- A figure's ears are one straight wire pushed through its head. This part covers the wire on one side and stops it from sliding out.
- Datum: the head's axis.
- Wire: 2.4 mm diameter, 75 mm long, centred, running 5.5 mm ahead of the axis.
- Head: a can of 53 mm diameter, with 2.5 mm holes for the wire.
- A little bright wire should show at the tip.
- Load: a finger's push along the wire. Glue is allowed.
- Dry and indoors. Each figure has two, so 100 a year.

Ordinary black PVC sleeving does this for pennies: cut it square, slide it on, glue it. The size is 3.5 mm outside with a 0.5 mm wall. Its 2.5 mm bore slips over the 2.4 mm wire, and its outside is 1 mm larger than the hole in the head, so it can't follow the wire in. With one glued on each side, the wire is trapped.

The wire runs off centre, so a square end meets the round can first on the side nearer the axis. That point is √(26.5² − 3.75²) = 26.2 mm out. The wire ends at 37.5 mm. A length of 10.1 mm therefore leaves about 1.2 mm of bare tip. On the far side the end stands 0.7 mm off the can. I accept that gap, because a shaped end would have to be cut and turned to suit each side.

CAD program (CadQuery, mm):

```python
"""Ear sleeve. Its end at the head is on z = 0, 26.2 mm out from the head's axis; z runs outward along the middle of the wire."""

from math import sqrt
import cadquery as cq

head_d = 53
ear_l = 75
ear_bare = 1.2
ear_sleeve_d = 3.5
ear_sleeve_wall = 0.5
ear_y = -5.5
ear_root = sqrt((head_d / 2) ** 2 - (ear_y + ear_sleeve_d / 2) ** 2)
ear_sleeve_l = round(ear_l / 2 - ear_bare - ear_root, 1)

sleeve = (
    cq.Workplane("XY")
    .circle(ear_sleeve_d / 2)
    .circle(ear_sleeve_d / 2 - ear_sleeve_wall)
    .extrude(ear_sleeve_l)
)

result = sleeve
```
